A leg of a spraying drone is fixed under the hub's level 3 mm plate by this piece, four to a machine and 1,200 a year. The datum is on the plate's underside, where the leg's axis meets it; going down, that axis leans outboard by 19°. Three M4 screws come down through the plate, 9 mm outboard and 4.5 mm inboard with 7.8 mm to either side, and reach in 7 mm. The leg is a 22 mm tube with a 1.5 mm wall. Its top stops 22.3 mm down the axis, and an M3 × 30 bolt with a locknut crosses it fore and aft at 44 mm. In one of the four, a compass lead with a plug 6.7 mm across goes from inside the leg up through the plate, 1 mm outboard. A landing pushes up with 325 N; in flight the tank pulls down with about 200 N. Wet and dirty.

Most of this is a round socket, so I turn it from 30 mm 6061-T6 bar. Then the top is milled off at 19°, which makes it lie flat on the plate while the leg leans.

A 22.2 mm blind bore, 42 mm deep, takes the leg and leaves 3.9 mm of wall. The leg stops 0.3 mm short of its floor, so the cross bolt takes the push of a landing: 325/(2 × 1.4 × 3) = 39 MPa on the walls under its seats. Flat seats 25 mm apart let a 30 mm bolt fill its nut.

Above the bore the end is solid for 22 mm along the axis. Three M4 threads go in square to the slanted face, 9 mm deep for 7 mm of screw.

The compass plug needs a 7 mm hole, drilled from the face into the bore. It runs between the three screws. The plug has to go through before the leg is slid in: the rim of a seated leg covers 0.8 mm of the hole's inboard side and leaves 6.2 mm, enough for the lead but not for its 6.7 mm plug. Only one socket uses it, but I drill all four, so there is one part to stock, and the plate covers the other holes. The piece is anodised.

CAD program (FreeCAD, mm):

```python
"""Leg socket. Along z, with its slanted face through the origin."""

import math
import FreeCAD as App
import Part
from FreeCAD import Vector

TUBE_PLAY = 0.2
PITCH = {3: 0.5, 4: 0.7, 5: 0.8, 6: 1.0, 8: 1.25}  # ISO metric coarse
LEG_D = 22
LEG_LEAN = 19
BOLT_SEAT, BOLT_SEAT_D, BOLT_HOLE = 12.5, 10, 3.2
SOCKET_D, SOCKET_L, SOCKET_DEEP, SOCKET_BOLT, SOCKET_THREAD = 30, 64, 42, 20, 9
SOCKET_SCREWS = [(9, 0), (-4.5, 7.8), (-4.5, -7.8)]
LEG_SEAT_D = LEG_D + TUBE_PLAY
WAY_X, WAY_D, WAY_DEEP = 1, 7, 25  # the lead's way through socket and lower plate, wide enough for its plug
DOWN = Vector(0, 0, -1)
BOTH = (1, -1)


def tap_drill_depth(d, depth):
    return depth + 3 * PITCH[d]


def tapped(d, depth):
    """The room of a blind tapped hole, from z = 0 down."""
    core, floor = (d - PITCH[d]) / 2, -tap_drill_depth(d, depth)
    thread = Part.makeCylinder(d / 2, depth, Vector(0, 0, 0), DOWN)
    drill = Part.makeCylinder(core, -depth - floor, Vector(0, 0, -depth), DOWN)
    tip = Part.makeCone(core, 0, core * math.tan(math.radians(31)), Vector(0, 0, floor), DOWN)
    return thread.multiFuse([drill, tip]).removeSplitter()


SOCKET_FACE = App.Placement(Vector(0, 0, 0), App.Rotation(Vector(0, 1, 0), LEG_LEAN))

bottom = Vector(0, 0, -SOCKET_L)
socket = Part.makeCylinder(SOCKET_D / 2, SOCKET_L + 10, bottom)
socket = socket.cut(Part.makeCylinder(LEG_SEAT_D / 2, SOCKET_DEEP, bottom))
socket = socket.makeChamfer(0.5, [e for e in socket.Edges if abs(e.CenterOfMass.z + SOCKET_L) < 0.001])
above = Part.makeBox(2 * SOCKET_D, 2 * SOCKET_D, SOCKET_D, Vector(-SOCKET_D, -SOCKET_D, 0))
socket = socket.cut(above.transformed(SOCKET_FACE.toMatrix()))

for x, y in SOCKET_SCREWS:
    screw = tapped(4, SOCKET_THREAD).translated(Vector(x, y, 0))
    socket = socket.cut(screw.transformed(SOCKET_FACE.toMatrix()))

way = Part.makeCylinder(WAY_D / 2, WAY_DEEP, Vector(WAY_X, 0, 0), DOWN)
socket = socket.cut(way.transformed(SOCKET_FACE.toMatrix()))

for s in BOTH:
    seat = Vector(0, s * BOLT_SEAT, SOCKET_BOLT - SOCKET_L)
    socket = socket.cut(Part.makeCylinder(BOLT_HOLE / 2, 5, seat, Vector(0, -s, 0)))
    socket = socket.cut(Part.makeCylinder(BOLT_SEAT_D / 2, 5, seat, Vector(0, s, 0)))

result = socket.removeSplitter()
Part.show(result)
```
